- This shaft carries the rotor of a welding extruder's brushless motor and drives the first gear stage: 2.05 Nm, 3.1 Nm peak, 4,660 rpm, 1,000 hours without repair.
- Stations in mm, forward from the motor's rear face:
  - -7: sensor board, not to be touched
  - -5 to -1: ring magnet, bore 6.1
  - 4 to 11: bearing 608, bore 8
  - 22 to 96: rotor core between two balance rings, bores 10; the core's bore has a flat, 9.2 across
  - 96 to 120: plastic fan hub, gripping at 11.5
  - 120 to 128: bearing 6001, bore 12, which locates the shaft
  - 128 to 134: Ø22 hole into the gearbox
  - 136 to 146: spur wheel, 58 teeth, module 1, 20°, its axis 37.5 away
  - 148: output shaft and its wheel, turning on this shaft's axis at 400 rpm, not to be touched
- The gears run in grease, the rest in cooling air.
- 1,000 a year.

An axis distance of 37.5 mm with 58 teeth of module 1 leaves 17 teeth for the pinion. Its root is Ø14.5. A separate pinion on a 12 mm seat would have 1.25 mm of steel under its teeth, so the teeth are hobbed on the shaft itself. They are 12 mm long, 1 mm more than the wheel at each end.

The tooth force is 2.05 / 0.0085 = 241 N. Over 10 mm, with a form factor of 0.3, that is 80 MPa at the root. 1,000 hours make 280 million turns, so I use 16MnCr5: turned, hobbed, case-hardened, then ground at the seats.

The seats grow from the rear: 6, 8, 10, 11.6 and 12 mm. Everything slides on from that end. A Ø14.4 collar stops the front bearing and lies just below the tooth roots, out of the hob's way.

The rotor drives the shaft through a flat 0.8 mm deep. Grooves at three shoulders let the grinding wheel run out, and both ends have centre holes.

The model, in build123d:

```python
"""Motor shaft. A flat drives it from the rotor; the fan's seat is knurled."""

from math import acos, cos, pi, radians, sin, tan
from build123d import *

BEARING_FIT = 0.012  # a shaft seat m5
SHIELD_X = 154
STACK_X = 180
MOTOR_SPIGOT = 2
STACK_LENGTH = 66
ROTOR_SEAT = 10
ROTOR_FLAT = 9.2
FAN_SEAT = 11.6
SENSOR_SEAT = 6
BALANCE_RING = 4
MODULE = 1
PINION_TEETH = 17
BACKLASH = 0.08
COVER_X = 276
FIRST_WHEEL_X = 290
FIRST_WIDTH = 10
PINION_WIDTH = FIRST_WIDTH + 2
RELIEF, RELIEF_WIDTH, CENTRE_HOLE = 0.4, 1.5, 3  # of ground shafts
BEARINGS = {"625": (5, 8.5, 16, 5), "608": (8, 12.5, 22, 7), "6000": (10, 15.1, 26, 8), "6001": (12, 17.1, 28, 8), "6004": (20, 27, 42, 12), "7205": (25, 33.6, 52, 15)}


def outline(points, plane=Plane.XY, radius=0):
    with BuildSketch(plane) as sketch:
        turn = sum(a[0] * b[1] - a[1] * b[0] for a, b in zip(points, [*points[1:], points[0]]))
        Polygon(*(points if turn > 0 else points[::-1]), align=None)
        if radius:
            fillet(sketch.vertices(), radius)
    return sketch.sketch


def turned(profile, mode=Mode.ADD):
    """Revolves a profile of (diameter, z) about z; it is closed along the axis, and a third number rounds a corner."""
    with BuildSketch(Plane.XZ) as section:
        add(outline([(0, profile[0][1]), *((d / 2, z) for d, z, *_ in profile if d), (0, profile[-1][1])]))
        for d, z, radius in (corner for corner in profile if len(corner) == 3):
            fillet(section.vertices().sort_by_distance((d / 2, z))[0], radius)
    return revolve(section.sketch, Axis.Z, mode=mode)


def block(xs, ys, zs, mode=Mode.ADD, on=Plane.XY):
    corner, size = zip(*((min(span), abs(span[1] - span[0])) for span in (xs, ys, zs)))
    add(on.location * Solid.make_box(*size, Plane(corner)), mode=mode)


def ring(outside, inside, length):
    with BuildPart() as part:
        with BuildSketch():
            Circle(outside / 2)
            Circle(inside / 2, mode=Mode.SUBTRACT)
        extrude(amount=length)
    return part.part


def groove(d, z, width):
    """Turns the piece down to d, from z over a width to either side."""
    add(ring(d + 60, d, abs(width)).moved(Pos(0, 0, min(z, z + width))), mode=Mode.SUBTRACT)


def gear_outline(teeth, z=0):
    """Involute teeth of 20 degrees, the first on +x."""
    pitch = MODULE * teeth / 2
    base, tip, root = pitch * cos(radians(20)), pitch + MODULE, pitch - 1.25 * MODULE
    start = max(base, root)

    def flank_point(r, tooth, hand):
        pressure = acos(base / max(r, base))
        half = (pi * MODULE / 2 - BACKLASH) / (2 * pitch) + tan(radians(20)) - radians(20) - tan(pressure) + pressure
        angle = 2 * pi * tooth / teeth + hand * half
        return r * cos(angle), r * sin(angle)

    with BuildSketch(Plane.XY.offset(z)) as sketch:
        edges = []
        for k in range(teeth):
            for hand in (-1, 1):
                edges.append(Edge.make_three_point_arc(*(flank_point(r, k, hand) for r in (start, pitch, tip))))
                if root < base:
                    edges.append(Edge.make_line(flank_point(root, k, hand), flank_point(base, k, hand)))
            edges.append(Edge.make_line(flank_point(tip, k, -1), flank_point(tip, k, 1)))
            edges.append(Edge.make_line(flank_point(root, k, 1), flank_point(root, k + 1, -1)))
        make_face(edges)
    return sketch.sketch


def journal(number):
    """The shaft seat of a bearing: k5 up to 12, m5 above."""
    bore = BEARINGS[number][0]
    return bore + (BEARING_FIT if bore > 12 else BEARING_FIT / 2)


def centre_hole(z, way):
    turned([(CENTRE_HOLE, z), (0, z + way * CENTRE_HOLE * cos(radians(30)))], Mode.SUBTRACT)


REAR_BEARING = 4
FRONT_BEARING = COVER_X - MOTOR_SPIGOT - SHIELD_X
PINION_AT = FIRST_WHEEL_X - 1 - SHIELD_X
ROTOR_SPAN, MOTOR_COLLAR = (REAR_BEARING + BEARINGS["608"][3], STACK_X + STACK_LENGTH + BALANCE_RING - SHIELD_X), FRONT_BEARING + BEARINGS["6001"][3]
MOTOR_SHAFT = [(SENSOR_SEAT - 1, -5.5), (SENSOR_SEAT, -5), (SENSOR_SEAT, -1), (7.6, -1), (7.6, REAR_BEARING - 1), (journal("608"), REAR_BEARING), (journal("608"), ROTOR_SPAN[0]),
               (9.6, ROTOR_SPAN[0]), (ROTOR_SEAT, ROTOR_SPAN[0] + 1), (ROTOR_SEAT, ROTOR_SPAN[1]), (11.2, ROTOR_SPAN[1]), (FAN_SEAT, ROTOR_SPAN[1] + 1), (FAN_SEAT, FRONT_BEARING - 1),
               (journal("6001"), FRONT_BEARING), (journal("6001"), MOTOR_COLLAR), (14.4, MOTOR_COLLAR), (14.4, PINION_AT)]
MOTOR_RELIEFS = [(d - RELIEF, z, -RELIEF_WIDTH) for d, z in ((8, ROTOR_SPAN[0]), (ROTOR_SEAT, ROTOR_SPAN[1]), (12, MOTOR_COLLAR))]

with BuildPart() as part:
    turned(MOTOR_SHAFT)
    for relief in MOTOR_RELIEFS:
        groove(*relief)
    block((ROTOR_FLAT - ROTOR_SEAT / 2, ROTOR_SEAT), (-ROTOR_SEAT, ROTOR_SEAT), ROTOR_SPAN, Mode.SUBTRACT)
    extrude(gear_outline(PINION_TEETH, PINION_AT), PINION_WIDTH)
    centre_hole(MOTOR_SHAFT[0][1], 1)
    centre_hole(PINION_AT + PINION_WIDTH, -1)

result = part.part
```
